- Bearing for one pivot of a breaker's contact carrier, in a moulded polyester cheek.
- Datum: the cheek's inner face, on the pivot axis. The blind hole is 11 mm across at its floor, 8.6 mm deep, and widens to 11.3 mm at the mouth.
- The steel pivot pin is 7.9 mm in diameter and ends 8 mm inside the cheek.
- The carrier's arm, a flat plate, has its outer face 2.5 mm clear of the cheek. It must not rub on the moulding, and needs about 0.3 mm of side play.
- Load: 1.6 kN radially at a fault's peak, little otherwise. It swings 20 degrees at each operation.
- No lubrication in service.
- 3,000 a year.

A steel pin swinging dry in glass-filled moulding would wear it, so the bush is phosphor bronze, turned and parted from bar. The body is 10.9 mm in diameter and 8 mm long. That clears the narrow floor of the drafted hole by 0.1 mm and leaves a thin, widening gap for adhesive. A 0.5 mm chamfer leads it in.

The bore is 8 mm, a 0.1 mm running fit on the pin. A 15 mm flange, 2.2 mm thick, fills the space to the arm except for the 0.3 mm of play, so the arm runs against bronze. The flange also lengthens the bearing to 10.2 mm: 1,600 / (7.9 × 10.2) gives 20 MPa at the fault's peak, which bronze carries easily.

CAD program (CadQuery, mm):

```python
"""Bush."""

import cadquery as cq

PIN_HOLE = 8
PIN_CHAMFER = 0.5
END_PLAY = 0.3
PLATE_T = 3
CHEEK_X = 62
BUSH_HOLE = 11
BUSH_L = 8
BUSH_PLAY = 0.1
BUSH_FLANGE = 15
ARM_X = 56.5
CARRIER_W = 2 * (ARM_X + PLATE_T)
BUSH_FLANGE_T = CHEEK_X - CARRIER_W / 2 - END_PLAY

result = (
    cq.Workplane("XY")
    .circle(BUSH_FLANGE / 2)
    .extrude(-BUSH_FLANGE_T)
    .faces(">Z")
    .workplane()
    .circle((BUSH_HOLE - BUSH_PLAY) / 2)
    .extrude(BUSH_L)
    .faces(">Z")
    .edges()
    .chamfer(PIN_CHAMFER)
    .faces(">Z")
    .workplane()
    .hole(PIN_HOLE)
)
```
